Slung under a spraying drone, this part holds 10 litres of crop chemicals and carries two battery packs, together 206 mm long, 184 wide and 62 high, 16.7 kg in all and three times that in a hard landing; 150 are needed a year. With x to the right, y to the rear and heights from the ground, it takes M4 self-tapping inserts, 6.5 × 8 mm, at height 314 (radius 166, 14 to either side of 30°, 150°, 210° and 330°, for hanging from tabs of 40 × 15 × 4 mm on the legs' collars), 342 (x ±80, y −35 and 125, battery tray), 274 from below (x ±34, y 114 and 152, pump) and 208 from below (x 0, y −14 and 40, radar). Threaded rings with pilots of 84 and 36 mm are welded on at y −197, height 384, leaning 5° forward, and at y −70, height 196, facing down, and four 18 mm legs, which lean outward 23° on their way down, pass at the same four angles at radius 203, height 322.

Polyethylene resists crop chemicals and can be welded. Rotational moulding makes it one hollow shell without seams, and its simple mould suits 150 a year. The wall is 2.6 mm.

The inserts go into blind pockets, 5.7 mm across and 10.5 mm deep, that are moulded inward with wall all round. So 18 fixings pierce nothing; only the two mouths are cut, at 84.4 and 36.4 mm. At the pilots' own 84 and 36 mm they would leave the rings no play to spin in while they are welded; the 0.4 mm more gives 0.2 mm all round. In a hard landing each of the eight hanging points takes about 61 N.

The filler stands on a tower at the front, clear of the packs. Behind y −62 the top steps down from 372 to 342 mm, and the step keeps the packs from sliding forward. Under the rear, a recess with its roof at 274 mm houses the pump. Notches in the shoulders make room at the legs.

The belly slopes to a keel at 208 mm, with the outlet's sump below it, so little liquid stays behind. Rounded edges let the powder coat evenly.

The part in CadQuery (millimetres):

```python
"""Tank."""

import math
import cadquery as cq

LEGS = (30, 150, 210, 330)
TANK_SCREW_R = 166
TANK_SCREW_ASIDE = 14
TANK_WALL, TANK_EDGE, TANK_BLEND = 2.6, 6, 2.5
TANK_TOP, TANK_LEDGE, TANK_HALF, TANK_REAR = 372, 314, 165, 168
TANK_SHOULDER, TANK_BELLY = ((123, 372), (153, 316)), ((165, 286), (73, 249))
TANK_CHEEK = ((66, -178), (158, -122))
TANK_BROWS = (((153, -125, 316), (100, -157, 343), (123, -75, 372)), ((100, -157, 343), (66, -178, 343), (80, -122, 372)))
TANK_HAUNCH = ((165, 122), (122, 168))
KEEL = [(38, 208), (67, 212), (72, 258), (54, 298), (30, 318)]  # half of its section
KEEL_NOSE = ((-165, 212), (-255, 255), (-232, 312))
TOWER_Y, TOWER_D, TOWER_TOP, TOWER_UNDERCUT = -195, 136, 360, ((-195, 275), (-263, 343))
NECK_D = 100
NECK_LEAN = 5
NECK_BORE = 80
NECK_SEAT, SPIGOT_PILOT = 24, 2  # the threads of neck and outlet are on spin-welded spigots, as the mould gives none
MOUTH_PLAY = 0.4  # on the diameter, so that the spigots' pilots can spin
SUMP_Y = -70
SUMP = ((82, 215), (60, 196))
OUTLET_BORE = 32
BAY_FRONT, BAY_FLOOR = -62, 342  # a step for the packs
PUMP_FRONT, PUMP_ROOF = 54, 274  # and one below for the pump
POCKET_X, POCKET_Y, POCKET_R = 125, (60, 106), TANK_SCREW_R - 12  # room for a collar's tab
INSERT_POCKET = (5.7, 10.5)
TRAY_Y = 45
TRAY_SCREW = (80, 80)
RADAR_Y = 13
RADAR_SCREW = 27
PUMP_SCREW = (34, (114, 152))
X, Y, Z = cq.Vector(1, 0, 0), cq.Vector(0, 1, 0), cq.Vector(0, 0, 1)


def polar(r, angle, z=0):
    return cq.Vector(r * math.cos(math.radians(angle)), r * math.sin(math.radians(angle)), z)


def post(start, way, d, length):
    """A round boss or hole, from start along way."""
    return cq.Workplane(obj=cq.Solid.makeCylinder(d / 2, length, cq.Vector(start), way))


def both(width):
    return -width / 2, width / 2


def beyond(point, normal):
    """All that lies in front of a plane."""
    return cq.Workplane(cq.Plane(point, None, normal)).rect(4000, 4000).extrude(2000)


def faceted(planes, inset, radius):
    """All that lies behind the planes (point, outward normal), so far inside them, with rounded edges."""
    solid = cq.Workplane("XY").box(1600, 1600, 1600)
    for point, normal in planes:
        solid = solid.cut(beyond(cq.Vector(point) - normal.normalized() * max(inset, radius), normal))
    shells = solid.solids().shell(radius - inset).shells().vals()
    outer = max(shells, key=lambda shell: shell.Area())
    return cq.Workplane(obj=cq.Solid.makeSolid(outer))


NECK = cq.Plane((0, TOWER_Y, TOWER_TOP), (1, 0, 0), (0, -math.sin(math.radians(NECK_LEAN)), math.cos(math.radians(NECK_LEAN))))
TANK_MOUTHS = [(NECK.toWorldCoords((0, 0, NECK_SEAT)), -NECK.zDir, NECK_BORE + 2 * SPIGOT_PILOT), (cq.Vector(0, SUMP_Y, SUMP[1][1]), Z, OUTLET_BORE + 2 * SPIGOT_PILOT)]
TANK_SCREWS = [polar(TANK_SCREW_R, angle, TANK_LEDGE) + polar(side * TANK_SCREW_ASIDE, angle + 90) for angle in LEGS for side in (1, -1)]
TRAY_INSERTS = [cq.Vector(a * TRAY_SCREW[0], b * TRAY_SCREW[1] + TRAY_Y, BAY_FLOOR) for a in (1, -1) for b in (1, -1)]
PUMP_INSERTS = [cq.Vector(side * PUMP_SCREW[0], y, PUMP_ROOF) for side in (1, -1) for y in PUMP_SCREW[1]]
RADAR_INSERTS = [cq.Vector(0, RADAR_Y + side * RADAR_SCREW, KEEL[0][1]) for side in (1, -1)]
INSERTS = [cq.Location(at) for at in TANK_SCREWS + TRAY_INSERTS] + [cq.Location(at, X, 180) for at in PUMP_INSERTS + RADAR_INSERTS]


def facet(points, inside):
    """The plane through three points, facing away from a point inside."""
    a, b, c = [cq.Vector(point) for point in points]
    normal = (b - a).cross(c - a)
    return a, normal * math.copysign(1, normal.dot(a - cq.Vector(inside)))


def pair(points, inside):
    return [facet([(side * x, y, z) for x, y, z in points], inside) for side in (1, -1)]


def along_x(a, b):
    return (0, *a), (0, *b), (1, *a)


def along_y(a, b):
    return (a[0], 0, a[1]), (b[0], 0, b[1]), (a[0], 1, a[1])


def along_z(a, b):
    return (*a, 0), (*b, 0), (*a, 1)


def rounded_box(x, y, z, grow, radius):
    size = [max(span) - min(span) + 2 * grow for span in (x, y, z)]
    centre = tuple(sum(span) / 2 for span in (x, y, z))
    return cq.Workplane("XY").box(*size).translate(centre).edges().fillet(radius + grow)


def tab_pocket(angle, grow):
    """A notch in the shoulder, toward the leg at that angle."""
    out = polar(1, angle)
    x, y = X * math.copysign(1, out.x), Y * math.copysign(1, out.y)
    return faceted([(out * POCKET_R, -out), (x * POCKET_X, -x), (x * 220, x), (y * POCKET_Y[0], -y), (y * POCKET_Y[1], y), (Z * TANK_LEDGE, -Z), (Z * 420, Z)], -grow, 4)


def insert_pocket(grow):
    """Below z = 0; grown by the wall, the boss that forms round it."""
    d, depth = INSERT_POCKET
    return post((0, 0, 0), -Z, d + 2 * grow, depth + grow).edges("<Z").fillet(1 + grow)


def touches(edge, body):
    """Whether the middle of an edge lies on a body."""
    return cq.Vertex.makeVertex(*edge.positionAt(0.5).toTuple()).distance(body.val()) < 0.01


def tank_form(inset):
    """The tank as a solid, so far inside its skin: shoulders, belly, keel, filler tower and sump."""
    mid, low, ledge = (0, 0, 300), (0, -100, 260), TANK_LEDGE + 1
    cheeks = pair(along_z(*TANK_CHEEK), mid) + [((0, TOWER_Y, 0), -Y)]
    back = pair(along_z(*TANK_HAUNCH), mid) + [((0, TANK_REAR, 0), Y)]
    belly = cheeks + back + pair(along_y(*TANK_BELLY), mid) + [((TANK_HALF, 0, 0), X), ((-TANK_HALF, 0, 0), -X), ((0, 0, ledge), Z), ((0, 0, KEEL[2][1] - 18), -Z)]
    shoulders = cheeks + [(cq.Vector(at) + Z * (ledge - 20), normal.normalized() + Z * 0.5) for at, normal in back]
    shoulders += pair(along_y(*TANK_SHOULDER), mid) + pair(TANK_BROWS[0], mid) + pair(TANK_BROWS[1], mid) + [((0, 0, TANK_TOP), Z), ((0, 0, ledge - 14), -Z)]
    keel = [plane for a, b in zip(KEEL, KEEL[1:]) for plane in pair(along_y(a, b), low)] + [facet(along_x(a, b), low) for a, b in zip(KEEL_NOSE, KEEL_NOSE[1:])]
    keel += [((0, PUMP_FRONT + 20, 0), Y), ((0, 0, KEEL[0][1]), -Z), ((0, 0, KEEL[-1][1]), Z)]

    point, normal = facet(along_x(*TOWER_UNDERCUT), mid)
    tower = (
        post((0, TOWER_Y, KEEL[2][1] + inset), Z, TOWER_D - 2 * inset, TOWER_TOP - KEEL[2][1] - 2 * inset)
        .cut(beyond(point - normal.normalized() * inset, normal))
        .edges()
        .filter(lambda e: e.geomType() != "LINE" and e.BoundingBox().zmax > 300)
        .fillet(TANK_EDGE - inset)
    )
    hull = faceted(keel, inset, TANK_EDGE)
    # the seam between tower and keel
    prow = (
        tower.union(hull)
        .edges()
        .filter(lambda e: touches(e, tower) and touches(e, hull))
        .fillet(TANK_BLEND + inset)
    )

    r, top = NECK_D / 2 + 1.5 - inset, NECK_SEAT - inset
    neck = (
        cq.Workplane("XZ")
        .polyline([(0, -15), (r + 7.5, -15), (r + 7.5, -3 - 0.4 * inset), (r, 4.5 - 0.4 * inset), (r, top), (0, top)])
        .close()
        .revolve(360, (0, 0, 0), (0, 1, 0))
        .edges(">Z")
        .fillet(3.5 - inset)
    )

    (wide, top), (narrow, foot) = SUMP
    sump = (
        cq.Workplane("XZ")
        .polyline([(0, top + 5), (wide / 2 - inset, top + 5), (wide / 2 - inset, top + inset / 4), (narrow / 2 - inset * 0.6, foot + inset), (0, foot + inset)])
        .close()
        .revolve(360, (0, 0, 0), (0, 1, 0))
        .edges("<Z")
        .fillet(TANK_EDGE - inset)
        .translate((0, SUMP_Y, 0))
    )

    tank = (
        faceted(belly, inset, TANK_EDGE)
        .union(faceted(shoulders, inset, TANK_EDGE))
        .union(prow)
        .union(cq.Workplane(obj=neck.val().moved(cq.Location(NECK))))
        .union(sump)
    )
    for angle in LEGS:
        tank = tank.cut(tab_pocket(angle, inset))
    tank = tank.cut(rounded_box(both(400), (BAY_FRONT, 220), (BAY_FLOOR, 420), inset, 4))
    tank = tank.cut(rounded_box(both(400), (PUMP_FRONT, 220), (150, PUMP_ROOF), inset, 4))
    pocket = insert_pocket(inset).val()
    for at in INSERTS:
        tank = tank.cut(cq.Workplane(obj=pocket.moved(at)))
    return tank


tank = tank_form(0).cut(tank_form(TANK_WALL))
for at, way, d in TANK_MOUTHS:
    tank = tank.cut(post(at - way, way, d + MOUTH_PLAY, TANK_WALL + 2))

result = tank
```
